Eight brass slip rings feed the motors on a pipe saw's turning head. They need an insulating bed on the back of the head's steel disc. Radii are from the disc's axis, heights from its back.

- Disc: 880 mm across, earthed, 8 rpm.
- Rings: 5.8 mm wide, 6 mm thick, mean radii from 348 to 425 mm in steps of 11 mm. Running faces at a height of 11 mm. The innermost carries 400 V, the outermost is earth.
- Creepage from ring to ring: 8 mm, as carbon dust settles on the surface.
- Studs: each ring has an M4 stud that passes through the disc. From the inside outward they lie 0, 20, 0 and −20 mm beside one radius line, then the same again.
- Keep free: a bolt head on the disc, out to a radius of 311 mm.
- A fixed cover stands at a height of 11 mm, out to a radius of 342 mm.
- 60 a year.

Creepage is the hard point. Rings 11 mm apart in 6 mm grooves leave only 5 mm of surface between them. A small groove in each gap, 2 mm wide and 1.5 mm deep, adds its two flanks: 5 + 2 × 1.5 = 8 mm.

The bed is a flat ring routed from 8 mm phenolic laminate, which insulates and machines cleanly. The ring grooves are 3 mm deep. They centre the brass, leave 0.1 mm for glue on each flank and keep 5 mm of laminate above the steel. The running faces then stand at 5 + 6 = 11 mm, and the bed itself clears the fixed cover by 3 mm.

Outside it matches the disc's 880 mm. The bore is 644 mm, so its edge stays 11 mm from the bolt head.

Sixteen M4 screws hold it, eight on a 664 mm circle and eight on 868 mm, their heads in counterbores. The outer ones come within 2 mm of a ring groove, which is acceptable because that ring is earth.

The model, in CadQuery:

```python
"""Ring carrier."""

from math import cos, radians, sin
import cadquery as cq

DISC_D = 880
SLIP_RADII = [348 + 11 * k for k in range(8)]
SLIP_W = 6
SLIP_SUNK = 3
CARRIER_BORE, CARRIER_T, CARRIER_SPOT = 644, 8, 5.5
CREEP_RADII, CREEP_GROOVE = [(a + b) / 2 for a, b in zip(SLIP_RADII, SLIP_RADII[1:])], (2, 1.5)  # 8 of creepage from ring to ring
BRUSH_R = sum(SLIP_RADII) / len(SLIP_RADII)
JUNCTION_ANGLE = 108
RING_STUDS = [((r * r - y * y) ** 0.5 - BRUSH_R, y) for r, y in zip(SLIP_RADII, 2 * (0, 20, 0, -20))]
CLEAR = {4: 4.5}


def polar(r, angle, about=(0, 0)):
    return about[0] + r * cos(radians(angle)), about[1] + r * sin(radians(angle))


def circle_of(d, n, start=0, about=(0, 0)):
    return [polar(d / 2, start + 360 * k / n, about) for k in range(n)]


STUD_PLANE = cq.Plane(
    origin=(*polar(BRUSH_R, -JUNCTION_ANGLE), 0),
    xDir=(*polar(1, -JUNCTION_ANGLE), 0),
    normal=(0, 0, -1),
)  # for what lies on the disc's back
CARRIER_SCREWS = circle_of(664, 8, 22.5) + circle_of(868, 8, 22.5)

carrier = (
    cq.Workplane("XY")
    .circle(DISC_D / 2)
    .circle(CARRIER_BORE / 2)
    .extrude(CARRIER_T)
    .faces(">Z")
    .workplane(origin=(0, 0, CARRIER_T))
    .pushPoints(CARRIER_SCREWS)
    .cboreHole(CLEAR[4], 8.5, CARRIER_T - CARRIER_SPOT)
)

for r, width, depth in [(r, SLIP_W, SLIP_SUNK) for r in SLIP_RADII] + [(r, *CREEP_GROOVE) for r in CREEP_RADII]:
    groove = (
        cq.Workplane("XY", origin=(0, 0, CARRIER_T))
        .circle(r + width / 2)
        .circle(r - width / 2)
        .extrude(-depth)
    )
    carrier = carrier.cut(groove)

studs = cq.Workplane(STUD_PLANE).pushPoints(RING_STUDS).circle(CLEAR[4] / 2).extrude(-CARRIER_T)
carrier = carrier.cut(studs)

result = carrier
```
